Your part is the roof over a floor washer's dirty-water tank and the cup in which the suction fan stands. z is from the floor, y forward of the tilt hinge, x from the centreline.

- Fan: 0.45 kg, 70 mm across, axis y 12, underside z 427, in a rubber gasket 76 mm across. It runs at 48,000 rpm.
- Upper housing: 79.6 mm rim at z 450, four fixings on a 42.4 mm radius at 45° to the axes.
- Tank lid: top at z 419.5, sliding in from the front. On its filter, at z 417.5, lies a 5 mm foam frame, 62 × 46 mm, centred on y 17, which should be squeezed to 3.4 mm. Air comes up inside it.
- The tank's latch, 12 mm wide, rises at y 54 to 57.
- Rear shell: two bosses facing forward at y −22, (±45, z 440).
- Front cover: shelves that hold the roof down against the foam. Their undersides, at z 423.5 to 423.75, reach over it at x ±44 and beyond from y 14 forward, and at x ±9 to ±26 from y 52.6 forward.

Stay within x ±55.8, y −31 to 58. The air is damp. 300,000 a year.

The foam sets the level: squeezed to 3.4 mm over a filter at z 417.5, it puts my underside at z 420.9, 1.4 mm clear of the lid. From there a 2.5 mm plate, 110 mm wide, covers the tank. ABS is stiff enough for a 0.45 kg fan on rubber, and it moulds in one piece with the cup.

The cup is 80 mm outside and rises to z 450, with a wall of about 2 mm that grips the gasket. Four bosses round it take the upper housing. Five slots, up to 30 mm long, let the air through and keep fingers and the filter off the fan.

The tank slides in sideways under the foam's pressure, so the front of the underside rises by about 1.4 mm as a ramp. A notch 13 mm wide lets the latch up.

The two rear fixings stand well above the plate. Each ear is therefore a web that runs to the cup, with a second web square to it, and the triangle keeps it from bending. Both fixings lie on one level line, so the foam could still tip the plate up about them: the front cover's shelves, at most 0.35 mm above the plate, hold it down.

CAD program (CadQuery, mm):

```python
"""Pod base. The roof over the dirty tank, and the cup that the fan stands in."""

import math
import cadquery as cq

WALL = 2.5  # shells
RIB_DRAFT = 0.6  # ribs, bosses and bores
PILOT = 2.3
CLEAR = 3.3
BOSS = 6.2


def tan(degrees):
    return math.tan(math.radians(degrees))


def polar(radius, degrees, about=(0, 0)):
    return about[0] + radius * math.cos(math.radians(degrees)), about[1] + radius * math.sin(math.radians(degrees))


def both(places):
    """These places, and their mirror images across x = 0."""
    return [(side * p[0], *p[1:]) for p in places for side in (1, -1)]


ROOF_Z = 420.6
FAN_Y = 12
POD_D, POD_SEAM, POD_EARS, POD_EAR_Y = 80, 450, both([(45, 440)]), -22
POD_SCREWS = [polar(42.4, a, (0, FAN_Y)) for a in (45, 135, 225, 315)]
LATCH_Y = 51


def section(z, half, rear, front, mid, n_rear, n_front, lean=1.5):
    """A level outline, widest at y = mid, with superelliptic halves that lean in from there for draft."""
    edges = []
    for deep, power in ((rear - mid, n_rear), (front - mid, n_front)):
        inward = tan(lean) * abs(deep)
        fine = []
        for k in range(401):
            t = k * math.pi / 400
            rise = abs(math.sin(t)) ** (2 / power) if 0 < k < 400 else 0
            across = math.copysign(abs(math.cos(t)) ** (2 / power), math.cos(t))
            fine.append(cq.Vector((half - inward * rise) * across, mid + deep * rise, z))
        run = [0]
        for a, b in zip(fine, fine[1:]):
            run.append(run[-1] + (b - a).Length)
        points = [fine[0]]
        for k in range(1, 12):
            s = run[-1] * k / 12
            i = max(j for j, length in enumerate(run) if length <= s)
            points.append(fine[i] + (fine[i + 1] - fine[i]) * ((s - run[i]) / (run[i + 1] - run[i])))
        points.append(fine[-1])
        ways = [cq.Vector(-inward, way * deep, 0).normalized() * (run[-1] / 12) for way in (1, -1)]
        edges.append(cq.Edge.makeSpline(points, tangents=ways, parameters=list(range(13)), scale=False))
    return cq.Wire.assembleEdges(edges)


ROOF_TOP = ROOF_Z + 0.3 + WALL
low, (ear_x, ear_z) = ROOF_TOP - WALL, POD_EARS[0]

pod = cq.Workplane(
    obj=cq.Solid.extrudeLinear(section(low, 55, -29.5, 57.5, 0, 3.5, 2.5), [], cq.Vector(0, 0, WALL))
)

# each ear is one side of a triangle of webs on the cup
web_high = ear_z + 5 - (low + 1)
ears = (
    cq.Workplane("XY", origin=(0, 0, low + 1))
    .pushPoints(both([((18 + ear_x + 4.5) / 2, POD_EAR_Y + 1.1)]))
    .rect(ear_x + 4.5 - 18, 2.6)
    .extrude(web_high, taper=RIB_DRAFT)
)
webs = (
    cq.Workplane("XY", origin=(0, 0, low + 1))
    .pushPoints(both([(38.6, (POD_EAR_Y + 1 + FAN_Y - 2) / 2)]))
    .rect(2, FAN_Y - 2 - (POD_EAR_Y + 1))
    .extrude(web_high, taper=RIB_DRAFT)
)
pod = pod.union(ears).union(webs)

# the cup
bore = cq.Workplane("XY", origin=(0, FAN_Y, ROOF_TOP)).circle(POD_D / 2 - 1).extrude(POD_SEAM - ROOF_TOP)
cup = (
    cq.Workplane("XZ", origin=(0, FAN_Y, 0))
    .polyline([(POD_D / 2 - 2.4, low + 1), (POD_D / 2, low + 1), (POD_D / 2 - 0.3, POD_SEAM), (POD_D / 2 - 2.1, POD_SEAM)])
    .close()
    .revolve(360, (0, 0, 0), (0, 1, 0))
)
pod = pod.cut(bore).union(cup)

# screw bosses, and the cored holes in them, with a lead-in
boss_high = POD_SEAM - (low + 1)
boss = cq.Solid.makeCone(
    BOSS / 2 + boss_high * tan(RIB_DRAFT), BOSS / 2, boss_high, cq.Vector(0, 0, low + 1), cq.Vector(0, 0, 1)
)
deep = POD_SEAM - ROOF_TOP
pilot = (
    cq.Workplane("XZ", origin=(0, 0, POD_SEAM))
    .polyline([(0, 0.2), (PILOT / 2 + 0.35, 0.2), (PILOT / 2 + 0.35, 0), (PILOT / 2 + 0.04, -0.5),
               (PILOT / 2 + 0.04 - deep * tan(0.55), -deep), (0, -deep)])
    .close()
    .revolve(360, (0, 0, 0), (0, 1, 0))
)
for x, y in POD_SCREWS:
    pod = pod.union(cq.Workplane(obj=boss.translate(cq.Vector(x, y, 0))))
for x, y in POD_SCREWS:
    pod = pod.cut(pilot.translate((x, y, 0)))

ear_holes = cq.Workplane("XZ", origin=(0, POD_EAR_Y + 4, 0)).pushPoints(POD_EARS).circle(CLEAR / 2).extrude(6)
pod = pod.cut(ear_holes)

# inlet grille
for k in range(-2, 3):
    slot = (
        cq.Workplane("XY", origin=(5.6 * k, FAN_Y, low - 1))
        .rect(4, 30 - 3 * k * k)
        .extrude(5)
        .edges("|Z")
        .fillet(1.5)
    )
    pod = pod.cut(slot)

# the tank's latch rises here
latch = cq.Workplane("XY", origin=(-6.5, LATCH_Y + 2.4, low - 1)).box(13, 60 - (LATCH_Y + 2.4), 5, centered=False)

# The lead-in that presses the outlet seal down as the tank goes in.
roof_ramp = (
    cq.Workplane("YZ")
    .polyline([(44, low), (60, low + 1.7), (60, low - 1), (44, low - 1)])
    .close()
    .extrude(60, both=True)
)
pod = pod.cut(latch).cut(roof_ramp)

result = pod
```
